The middle of a servo motor's body grips the stator and carries its heat away. z runs rearward from the front end; seen from behind, x is right and y up from the axis.

- End shields: joint faces 54 mm apart, spigots 54.95 mm (front) and 55.95 mm (rear), each 3 mm long with an O-ring.
- Steel stator: 56.08 mm outside, from z = 15.6 to 45.7, gripped up to 100 °C. A 3 mm pin at z = 29, 77.5° from x, steers it.
- M3 tie screws pass at (26.3, 16.1) and its quarter turns. Other M3 tips enter 0.5 mm from behind at (26.3, -16.1) and its quarter turns.
- 2 mm pins at (27.7, -12.2) enter 5.5 mm in front and 2.75 mm behind.
- Stay inside a 60 mm square and clear 8.5 mm screw heads at (±24.75, ±24.75).
- Flat top at y = 30: cable cover with M2 screws at x = ±8.6, z = 36, whose thread locker also seals their holes through the wall; M3 earth screw at x = 6, z = 42.9; three 1.3 mm cores entering near x = -1.2, z = 46.6.
- 30,000 a year.

The outside can keep one section from end to end, so this part is a sawn length of extruded 6063-T6, which also conducts heat well. The section is a cross of four lobes, each 39.6 mm wide. Its diagonal flats lie 30.2 mm from the axis and leave about 0.5 mm beside the screw heads.

The rear bore is 56 mm, for a 0.08 mm shrink fit. Aluminium outgrows the steel by about 0.05 mm at 100 °C, so 0.03 mm of grip remains. The front bore is 55 mm; the 0.5 mm step stops the stator at z = 15.6.

Around the stator the wall is 2 mm at the middle of each flat. The 3.4 mm tie holes lie in the thicker lobe corners and are drilled from both ends. On top, a rounded 7.6 x 4.6 mm slot passes the cores with room for a lining. The steering pin's hole also comes out there, under the cable cover.

The part in CadQuery (millimetres):

```python
"""Housing. z = 0 is its front end.

HOUSING_END, STACK_AT, PIN_AT, LEAD_SLOT_AT, EARTH_AT and POWER_AT run from the motor's mounting face, 7.5 in front of that.
LEAD_SLOT_X and EARTH_X count toward -x.
"""

import math
import cadquery as cq

SIDE = 60
FLANGE = 7.5
LOBE_W, LOBE_R, RELIEF_AT = 39.6, 2, 30.2
HOUSING_END = 61.5
REAR_FLANGE = 4.5
HOUSING_L = HOUSING_END - FLANGE
CORNER_HOLE = 3.4
CORNER_X = 26.3
CORNER_Y = 16.1
TIP_ROOM = 1.5
DOWEL = (27.7, -12.2)
DOWEL_L = 10
DOWEL_HOLE = 2.2
FRONT_DOWEL_IN, DOWEL_ROOM = 4.5, 0.5
FRONT_DOWEL_OUT, REAR_DOWEL_OUT = DOWEL_L - FRONT_DOWEL_IN, (DOWEL_L - REAR_FLANGE) / 2
LEAD_IN = 0.3
FRONT_BORE = 55
STATOR_BORE = 56
STACK_AT = 23.1
STATOR_TURN = -12.5  # turns the stator: the groove in its back, which takes the pin, then lies under the earth screw, and one of its winding slots under the three cores
PIN_D = 3
PIN_AT = 36.5
LEAD_SLOT_X, LEAD_SLOT_W, LEAD_SLOT_L, LEAD_SLOT_R, LEAD_SLOT_AT = 1.2, 7.6, 4.6, 2.1, 54.1
EARTH_X = -6
EARTH_AT = 50.4
EARTH_SCREW = 3
SMALL_SCREW = 2
POWER_AT = 43.5
POWER_SCREW_X = 8.6
HALF = SIDE / 2


def polar(radius, angle):
    return radius * math.cos(math.radians(angle)), radius * math.sin(math.radians(angle))


def turn(point, angle):
    c, s = polar(1, angle)
    return point[0] * c - point[1] * s, point[0] * s + point[1] * c


TIES = [turn((CORNER_X, CORNER_Y), 90 * k) for k in range(4)]
COVER_SCREWS = [turn((CORNER_X, -CORNER_Y), 90 * k) for k in range(4)]


def lobed(length):
    """The body, with its outline's corners rounded."""
    edge = LOBE_W / 2
    waist = RELIEF_AT * math.sqrt(2) - edge
    quarter = [(HALF, -edge), (HALF, edge), (waist, edge), (edge, waist)]
    outline = [turn(p, 90 * k) for k in range(4) for p in quarter]
    return cq.Workplane("XY").polyline(outline).close().extrude(length).edges("|Z").fillet(LOBE_R)


HOUSING_BORE = [(STATOR_BORE / 2 + LEAD_IN, HOUSING_L), (STATOR_BORE / 2, HOUSING_L - 2 * LEAD_IN), (STATOR_BORE / 2, STACK_AT - FLANGE),
                (FRONT_BORE / 2, STACK_AT - FLANGE), (FRONT_BORE / 2, 2 * LEAD_IN), (FRONT_BORE / 2 + LEAD_IN, 0)]

bore = (
    cq.Workplane("XZ")
    .polyline([(0, HOUSING_L), *HOUSING_BORE, (0, 0)])
    .close()
    .revolve(360, (0, 0, 0), (0, 1, 0))
)

front = cq.Workplane("XY")
rear = cq.Workplane("XY", origin=(0, 0, HOUSING_L))
ties = front.pushPoints(TIES).circle(CORNER_HOLE / 2).extrude(HOUSING_L)
cover_screws = rear.pushPoints(COVER_SCREWS).circle(CORNER_HOLE / 2).extrude(-TIP_ROOM)
front_dowel = front.pushPoints([DOWEL]).circle(DOWEL_HOLE / 2).extrude(FRONT_DOWEL_OUT + DOWEL_ROOM)
rear_dowel = rear.pushPoints([DOWEL]).circle(DOWEL_HOLE / 2).extrude(-(REAR_DOWEL_OUT + DOWEL_ROOM))

top = cq.Plane(origin=(0, HALF, -FLANGE), xDir=(-1, 0, 0), normal=(0, 1, 0))
lead_slot = (
    cq.Workplane(top)
    .center(LEAD_SLOT_X, LEAD_SLOT_AT)
    .rect(LEAD_SLOT_W, LEAD_SLOT_L)
    .extrude(-6)
    .edges("|Y")
    .fillet(LEAD_SLOT_R)
)
power_screws = (
    cq.Workplane(top)
    .pushPoints([(-POWER_SCREW_X, POWER_AT), (POWER_SCREW_X, POWER_AT)])
    .circle(SMALL_SCREW / 2)
    .extrude(-6)
)
earth_screw = cq.Workplane(top).pushPoints([(EARTH_X, EARTH_AT)]).circle(EARTH_SCREW / 2).extrude(-6)

pin = (
    cq.Workplane(cq.Plane(origin=(0, 0, PIN_AT - FLANGE), xDir=(0, 0, 1), normal=(*polar(1, 90 + STATOR_TURN), 0)))
    .circle(PIN_D / 2)
    .extrude(SIDE)
)

result = (
    lobed(HOUSING_L)
    .cut(bore)
    .cut(ties)
    .cut(cover_screws)
    .cut(front_dowel)
    .cut(rear_dowel)
    .cut(lead_slot)
    .cut(power_screws)
    .cut(earth_screw)
    .cut(pin)
)
```
